This plate separates a servo's motor from its gears and carries both. Datum: centre of the underside, z up.

- Case below, 16.6 mm wide inside, with its end wall at x = 18.05, and cover above, 39.5 × 20 mm; cover lands at z = 2, with chamber ends of 8.4 mm radius about x = ±9.75.
- Motor at x = -9.75: pilot 6 × 1 mm, M1.6 screws at (-11.25, ±5), pinion 3.78 mm across up to z = 3.5.
- Wheel, 15.36 mm across, about x = -0.75, z = 2.3 to 3.2, meshes with that pinion.
- Brass bushes, 3.6 mm with 4.2 mm collars: tops at z = 2.3, x = -0.75, and z = 6.4, x = -9.75. A wheel hollowed to 7 mm turns round the second. A pin in the first and a journal in the second reach up to 2.1 mm into bushes in the cover.
- Bearing 6 × 10 × 3 at x = 9.75, from z = 3.7; inner ring held; 265 N sideways for seconds.
- Sensor below it, 12 mm square, 3 mm shaft upward; a 1.7 × 4 mm tapping screw holds its 0.6 mm lug at (1.75, 0), top at z = -4.
- Screws pass at (±17.1, ±7.35), 2 mm, and (4.3, ±8.1), M1.6.
- Gear centres within zones of 0.1 mm at x = -0.75 and 0.11 mm at x = -9.75, from the bearing's post.
- 10,000 yearly.

So many seats at fixed centres call for one moulding, in PA6-GF30, with the brass bushes moulded in.

The bearing's post is 6.01 mm, a push fit, on a 6.8 mm shoulder. At its root the load gives 265 N × 3.2 mm on about 24 mm³, some 35 MPa, with the flat on its side counted. That flat, 2.55 mm from the axis, lets the large wheel pass with 0.27 mm to spare. The 3.4 mm bore passes the sensor's shaft.

A turret 6 mm across carries the upper bush over the motor pinion, with 0.5 mm to the hollow wheel. A window in its side lets the large wheel reach the pinion. Below the window, the bore stays round to centre the motor's pilot.

Curved lips, 0.05 mm clear of the cover's chamber, and two 1.4 mm dowels, 3 mm high, locate the cover. Underneath, a 2 mm deep cradle keys the sensor and centres the deck in the case.

The model, in build123d:

```python
"""Gear deck."""

import functools
import math
from build123d import *

CASE_L, CASE_W, CASE_R = 39.5, 20, 2
BASE_H, MIDDLE_H, DECK_T = 2.1, 19.5, 2
Z_MIDDLE = BASE_H
Z_DECK = Z_MIDDLE + MIDDLE_H
Z_COVER = Z_DECK + DECK_T
DRAFT = 0.6
SLOPE = math.tan(math.radians(DRAFT))
LEAD_IN, ROOT_R = 0.3, 0.3
X_OUTPUT = 9.75
OUTPUT_CENTRES, TRAIN_CENTRES = 10.5, 9
X_CENTRE = X_OUTPUT - OUTPUT_CENTRES
X_MOTOR = X_CENTRE - TRAIN_CENTRES
CASE_SCREW_X, CASE_SCREW_Y = 17.1, 7.35
CASE_SCREWS = [(i * CASE_SCREW_X, j * CASE_SCREW_Y) for i in (1, -1) for j in (1, -1)]
CASE_CLEAR_D = 2.2
TOP_SCREW_X, TOP_SCREW_Y = 4.3, 8.1
TOP_SCREWS = [(TOP_SCREW_X, j * TOP_SCREW_Y) for j in (1, -1)]
SMALL_CLEAR_D = 1.8
BAY_W = 16.6
BAY_X1 = 18.05
CHAMBER_R = 8.4
LIP_T, LIP_H, LIP_PLAY = 1, 1, 0.05
DOWEL_D, DOWEL_H, DOWEL_X, DOWEL_Y = 1.4, 3, -13.6, 7.7  # they clock the cover before its bushes reach the pin and journal
DOWELS = [(DOWEL_X, j * DOWEL_Y) for j in (1, -1)]
TURRET_D, TURRET_BORE_D, Z_TURRET, Z_TURRET_ROOF = 6, 4.4, 27.8, 25.3  # its roof is formed through the motor's pilot bore
TURRET_WINDOW = 1.05  # where the first wheel reaches the motor pinion
POST_SHOULDER_D, POST_FLAT, POST_BORE_D = 6.8, 2.55, 3.4
CRADLE_H, CRADLE_L, CRADLE_END_W, CRADLE_PLAY = 2, 6, 6, 0.15
POT_BOSS_D, POT_PILOT_D = 3.6, 1.4
Z_FIRST = 23.9
Z_HAT = 28
BUSH_D = 3.6
BUSH_L = 1.9
BUSH_COLLAR_D = 4.2
BUSH_COLLAR_T = 0.5
SHORT_BUSH_L = 1.6  # under the centre pin, where the deck is thin
Z_CENTRE_PIN = Z_FIRST - SHORT_BUSH_L
END_FLOAT = 0.2  # of every gear
Z_OUTPUT = 25.3
BEARING_BORE = 6
BEARING_W = 3
POST_PUSH = 0.01
MOTOR_D = 17
MOTOR_PILOT_D = 6
MOTOR_PILOT_H = 1
MOTOR_SCREW_X, MOTOR_SCREW_Y = -1.5, 5  # off the axis, so that the motor can't go in with its poles reversed
PILOT_PLAY = 0.05
MOTOR_SCREWS = [(X_MOTOR + MOTOR_SCREW_X, j * MOTOR_SCREW_Y) for j in (1, -1)]
POT_W = 12
POT_H = 4.6
POT_LUG_X = -8
POT_LUG_T = 0.6
UP = (Align.CENTER, Align.CENTER, Align.MIN)
DOWN = (Align.CENTER, Align.CENTER, Align.MAX)
DECK_BUSH, TURRET_BUSH = Location((X_CENTRE, 0, Z_CENTRE_PIN - Z_DECK)), Location((X_MOTOR, 0, Z_HAT - BUSH_L - Z_DECK))


def level(z):
    return Plane.XY.offset(z)


def rims(part, z, *diameters):
    """The round edges of these diameters at one height."""
    return [e for e in part.edges().filter_by(GeomType.CIRCLE) if abs(e.arc_center.Z - z) < 1e-4 and any(abs(2 * e.radius - d) < 1e-3 for d in diameters)]


def case_outline(inset=0.0):
    with BuildSketch() as outline:
        RectangleRounded(CASE_L - 2 * inset, CASE_W - 2 * inset, CASE_R - inset)
    return outline.sketch


def bush_plugs(places, length=BUSH_L):
    """The room that the bushes and the pins which hold them take in a moulding."""
    with BuildPart() as plugs:
        with Locations(*places):
            Cylinder(BUSH_D / 2, length, align=UP)
            Cylinder(BUSH_COLLAR_D / 2, BUSH_COLLAR_T, align=UP)
    return plugs.part


@functools.cache
def deck_openings():
    """What the mould's lower half forms through the deck: the turret's inside and its window, over a bore that holds the motor's pilot all round."""
    roof = Z_TURRET_ROOF - Z_DECK
    with BuildPart() as openings:
        with Locations((X_MOTOR, 0, 0)):
            Cylinder((MOTOR_PILOT_D + PILOT_PLAY) / 2, roof, align=UP)
        with Locations((X_MOTOR + TURRET_WINDOW, 0, MOTOR_PILOT_H + END_FLOAT)):
            Box(MOTOR_D, MOTOR_D, roof, align=(Align.MAX, Align.CENTER, Align.MIN), mode=Mode.SUBTRACT)
        with Locations((X_MOTOR, 0, 0)):
            Cylinder(TURRET_BORE_D / 2, roof, align=UP)
    return openings.part


seat = Z_OUTPUT - Z_DECK
with BuildPart() as deck:
    extrude(case_outline(), amount=DECK_T)
    # Lips and dowels that locate the cover
    with BuildSketch(level(DECK_T)):
        SlotCenterToCenter(X_OUTPUT - X_MOTOR, 2 * (CHAMBER_R - LIP_PLAY))
        SlotCenterToCenter(X_OUTPUT - X_MOTOR, 2 * (CHAMBER_R - LIP_PLAY - LIP_T), mode=Mode.SUBTRACT)
        Rectangle(X_OUTPUT - X_MOTOR, CASE_W, mode=Mode.SUBTRACT)
    extrude(amount=LIP_H)
    chamfer(rims(deck.part, DECK_T + LIP_H, 2 * (CHAMBER_R - LIP_PLAY)), LEAD_IN)
    with Locations(*[(x, y, DECK_T) for x, y in DOWELS]):
        Cylinder(DOWEL_D / 2, DOWEL_H, align=UP)
    chamfer(rims(deck.part, DECK_T + DOWEL_H, DOWEL_D), LEAD_IN)
    # Turret: it carries the second gear over the motor pinion
    with Locations((X_MOTOR, 0, DECK_T)):
        Cylinder(TURRET_D / 2, Z_TURRET - Z_COVER, align=UP)
    add(deck_openings(), mode=Mode.SUBTRACT)
    # Post for the lower bearing, flatted on its unloaded side to pass the first wheel
    with Locations((X_OUTPUT, 0, DECK_T)):
        Cylinder(POST_SHOULDER_D / 2, seat - DECK_T, align=UP)
    fillet(rims(deck.part, DECK_T, POST_SHOULDER_D), ROOT_R)
    with Locations((X_OUTPUT, 0, seat)):
        Cylinder((BEARING_BORE + POST_PUSH) / 2, BEARING_W, align=UP)
    chamfer(rims(deck.part, seat + BEARING_W, BEARING_BORE + POST_PUSH), LEAD_IN)
    with Locations((X_OUTPUT - POST_FLAT, 0, DECK_T)):
        Box(POST_FLAT, POST_SHOULDER_D, seat + BEARING_W, align=(Align.MAX, Align.CENTER, Align.MIN), mode=Mode.SUBTRACT)
    with Locations((X_OUTPUT, 0, 0)):
        Cylinder(POST_BORE_D / 2, seat + BEARING_W, align=UP, mode=Mode.SUBTRACT)
    add([bush_plugs([DECK_BUSH], SHORT_BUSH_L), bush_plugs([TURRET_BUSH])], mode=Mode.SUBTRACT)
    # Cradle: it keys the potentiometer, and locates the deck in the middle case
    with BuildSketch():
        with Locations((X_OUTPUT, 0)):
            Rectangle(CRADLE_L, BAY_W - 2 * CRADLE_PLAY)
            Rectangle(BAY_X1 - CRADLE_PLAY - X_OUTPUT, CRADLE_END_W, align=(Align.MIN, Align.CENTER))
            Rectangle(POT_W + CRADLE_PLAY, POT_W + CRADLE_PLAY, mode=Mode.SUBTRACT)
    extrude(amount=-CRADLE_H)
    chamfer(deck.edges().group_by(Axis.Z)[0], LEAD_IN)
    with Locations((X_OUTPUT + POT_LUG_X, 0, 0)):
        Cone(POT_BOSS_D / 2 - POT_H * SLOPE, POT_BOSS_D / 2, POT_H - POT_LUG_T, align=DOWN)
        Cylinder(POT_PILOT_D / 2, POT_H, align=DOWN, mode=Mode.SUBTRACT)
    with Locations(*CASE_SCREWS):
        Cylinder(CASE_CLEAR_D / 2, DECK_T, align=UP, mode=Mode.SUBTRACT)
    with Locations(*TOP_SCREWS, *MOTOR_SCREWS):
        Cylinder(SMALL_CLEAR_D / 2, DECK_T, align=UP, mode=Mode.SUBTRACT)

result = deck.part
```
